This part closes the front of a rail shuttle's welded chassis and carries its nose; heights are from the floor, widths from the centre line, in mm. Two 12 thick side plates meet it at ±450, a 70 × 50 bumper tube lies across it at height 34 to 84 and brings 6 kN at each of ±300 in an overrun, two level brackets, 12 thick and 68 deep, are welded behind it at height 44 to 56, from ±296 to the side plates' inner faces at ±444, and to those plates, two sprung wheel arms pivot before it at ±467.5, height 28, with springs at height 68, and corner housings take M6 screws at ±360 and ±465, height 243, and ±507, height 117. A scanner 80 wide, at height 71 to 162 with its fixings, reaches through the middle and lifts 14 to come out, guide channels 28 high pass below, from 360 to 385, the deck's underside is at 290 within ±209 and at 279 beyond, the side panels lie against the edges at ±548, and we need 60 a year.

Nearly everything here is an outline or a hole in one plane, so I laser-cut the part from 6 mm S235 and weld it in. The threads are tapped after welding, when the plate has stopped moving.

The lower edge runs at 34 mm, which clears the guide channels by 6 mm. Beyond ±436 mm it drops to 15 mm, because the wheel arms' pivots at 28 mm need plate behind them. The top stands at 290 mm under the middle of the deck and at 277 mm outside it.

In an overrun the plate passes the bumper's load straight back into the two brackets, and need not carry it out to the side plates by its own bending. Taken as a cantilever from the side plate, a bracket sees 6000 N × 144 mm = 864 N m on a section of 12 × 68 mm: 93 MPa, against the 235 MPa at which S235 yields. So these brackets must be welded in before the car runs against a stop.

The scanner's window is 92 × 112 mm, from 66 to 178 mm up: 6 mm free on each side, and 2 mm left above the scanner when it is lifted out. M8 threads at ±467.5 mm take screws whose heads centre the springs. Other holes serve sensors, plugs and cable clips, and there are two further openings of 96 × 90 mm.

The model, in CadQuery:

```python
"""Front plate."""

import math
import cadquery as cq

BODY_W = 1100
SKIN_T = 2
PLATE_T = 6
CLEAR = {3: 3.4, 4: 4.5, 5: 5.5, 6: 6.6, 8: 9, 10: 11, 12: 13.5}  # ISO 273 clearance holes
DECK_Z, DECK_T, SEAM = 294, 4, 2
FRAME_Z = DECK_Z - DECK_T
BAND_Y = 210
SIDE_Y = BODY_W / 2 - SKIN_T
CONTROL_Z = 161
SOCKET_V = -156
ISOLATOR_V = 154
RELEASE_V = 235
EYE_V = 115
EYE_Z = 260
EYE_SCREW = 29
HOUSING_SCREWS = [(360, 243), (465, 243), (507, 117)]
CORNER_Y = 500
DRUM_W = 45
DRUM_GAP = 10
DRUM_V = CORNER_Y - DRUM_GAP - DRUM_W / 2
SPRING_Z = 68
FLOOR_Z = 34
END_TOP = 277
EAR_V = 436
EAR_Z = 15
SCANNER_SCREW = (20, 187)
SCANNER_WINDOW = (92, 112)
SCANNER_WINDOW_Z = 122
PROBE_SCREW = (73, 95)
HUB_V = {"front": 200, "rear": -200}
HUB_Z = 134
HUB_SCREW = 40
PLUG_D = 24
END_SADDLE_Z = 215  # three saddles on each end plate hold the module's leads high over the scan plane
END_SADDLE_V = {end: [math.copysign(1, v) * w for w in (90, -90, -190)] for end, v in HUB_V.items()}
GROMMET = (26, 18)
GROMMET_V = {"front": (SOCKET_V,), "rear": (ISOLATOR_V, RELEASE_V)}
SADDLE_SCREW = 17.5
BOTH = (-1, 1)


def paired(points):
    return [(s * x, y) for s in BOTH for x, y in points]


def windows(points, size, r):
    return cq.Workplane("YZ").pushPoints(points).rect(*size).extrude(-PLATE_T).edges("|X").fillet(r)


end = "front"

half = [(EAR_V - 8, FLOOR_Z), (EAR_V, EAR_Z), (SIDE_Y, EAR_Z), (SIDE_Y, END_TOP), (BAND_Y - SEAM, END_TOP), (BAND_Y - SEAM, FRAME_Z)]

# Threads are drawn at their major diameter.
plate = (
    cq.Workplane("YZ")
    .polyline(half + [(-v, z) for v, z in half[::-1]])
    .close()
    .extrude(-PLATE_T)
    .cut(windows(paired([(382, 172)]), (96, 90), 15))
    .pushPoints(paired(HOUSING_SCREWS))
    .circle(6 / 2)
    .cutBlind(-PLATE_T)
    .cut(windows([(0, SCANNER_WINDOW_Z)], SCANNER_WINDOW, 6))
    .pushPoints(paired([SCANNER_SCREW] + [(EYE_V + s * EYE_SCREW, EYE_Z) for s in BOTH]))
    .circle(4 / 2)
    .cutBlind(-PLATE_T)
    .pushPoints([(HUB_V[end] + s * HUB_SCREW, HUB_Z) for s in BOTH])
    .circle(4 / 2)
    .cutBlind(-PLATE_T)
    .pushPoints([(HUB_V[end], HUB_Z)])
    .circle((PLUG_D + 1) / 2)
    .cutBlind(-PLATE_T)
    .pushPoints([(v, CONTROL_Z) for v in GROMMET_V[end]])
    .circle(GROMMET[0] / 2)
    .cutBlind(-PLATE_T)
    .pushPoints(paired([PROBE_SCREW]))
    .circle(CLEAR[6] / 2)
    .cutBlind(-PLATE_T)
    .pushPoints([(v, END_SADDLE_Z + SADDLE_SCREW) for v in END_SADDLE_V[end]])
    .circle(4 / 2)
    .cutBlind(-PLATE_T)
)
if end == "front":
    plate = plate.pushPoints(paired([(DRUM_V, SPRING_Z)])).circle(8 / 2).cutBlind(-PLATE_T)

result = plate
```
